A 4.5 mm PVC cable leaves an encoder through the side of its round steel cover. Please design the piece that seals it and anchors it against a 30 N pull, and also against being pushed in.

All distances run outwards from the encoder's axis, along the cable. The cover's wall lies between 19 and 20, curved to those radii, with a 6.3 hole. A brass ferrule is crimped on the cable: a flange 7 across and 0.4 thick with its outer face at 17.5, and a barrel 4.6 across reaching inwards to 14.5. The main board leaves a notch 9.5 wide, from 15.5 outwards. The piece is fitted from inside the cover, before the cable is threaded and the ferrule crimped.

It must keep dust out (IP50), not turn in its hole, and work from −10 to 70 °C near oily machines. 50,000 a year.

It has to squeeze through a hole smaller than itself and then seal, so it is rubber; NBR stands the oil. It is moulded round a core pin, in a mould that parts along its axis.

A groove grips the cover's wall. Its faces follow the wall's curve, so the grommet can't turn. The 6.5 neck in the 6.3 hole and the 4.2 bore on the 4.5 cable both seal by squeeze.

Inside, a 9 mm head fits the board's notch and reaches in to 16. Outside, a 7.6 shoulder holds the wall, then tapers to 6.4 at the tip, which leads it through the hole.

The ferrule's flange snaps into a pocket in the head, behind a lip of 5.6 bore. Pulled, the flange presses 1.5 of rubber against the wall; it is wider than the hole, so it can't follow the cable out. Pushed, it meets the lip. A cone at the mouth guides it in.

CAD program (build123d, mm):

```python
"""Grommet. As moulded, along z from the encoder's axis. Its groove follows the cover's curve, which keeps it from turning;
a lip in its head closes behind the crimp's flange, so that the cable can't be pushed in."""

from build123d import *

HOUSING_D = 40
LEAD_IN = 0.3
COVER_T = 1
CABLE_D = 4.5
GROMMET_D, GROMMET_TIP_D, GROMMET_L = 7.6, 6.4, 4.5
GROMMET_HOLE_D, GROMMET_HEAD_D, GROMMET_IN, GROMMET_LIP_D = 6.3, 9, 16, 5.6
GROMMET_NECK_D, GROMMET_BORE = GROMMET_HOLE_D + 0.2, CABLE_D - 0.3  # cover and cable squeeze the neck by a fifth
CRIMP_AT = 17.5
CRIMP_FLANGE_D = 7
CRIMP_T = 0.4
UP = (Align.CENTER, Align.CENTER, Align.MIN)

r, lip = HOUSING_D / 2, CRIMP_AT - CRIMP_T
with BuildPart() as grommet:
    with BuildSketch(Plane.XZ):
        Polygon((0, GROMMET_IN), (GROMMET_HEAD_D / 2, GROMMET_IN), (GROMMET_HEAD_D / 2, r - 0.8), (GROMMET_D / 2, r - 0.8),
                (GROMMET_D / 2, r + 1), (GROMMET_TIP_D / 2, r + GROMMET_L), (0, r + GROMMET_L), align=None)
    revolve(axis=Axis.Z)
    fillet(grommet.edges().sort_by(Axis.Z)[-1], LEAD_IN)
    with BuildSketch(Plane.YZ):
        Circle(r)
        Circle(r - COVER_T, mode=Mode.SUBTRACT)
    extrude(amount=GROMMET_D, both=True, mode=Mode.SUBTRACT)
    with Locations((0, 0, GROMMET_IN)):
        Cylinder(GROMMET_NECK_D / 2, r + 1 - GROMMET_IN, align=UP)
    Hole(GROMMET_BORE / 2, HOUSING_D)
    with BuildSketch(Plane.XZ):
        Polygon((0, GROMMET_IN), (CRIMP_FLANGE_D / 2, GROMMET_IN), (GROMMET_LIP_D / 2, lip - LEAD_IN), (GROMMET_LIP_D / 2, lip),
                (CRIMP_FLANGE_D / 2, lip), (CRIMP_FLANGE_D / 2, CRIMP_AT), (0, CRIMP_AT), align=None)
    revolve(axis=Axis.Z, mode=Mode.SUBTRACT)

result = grommet.part
```
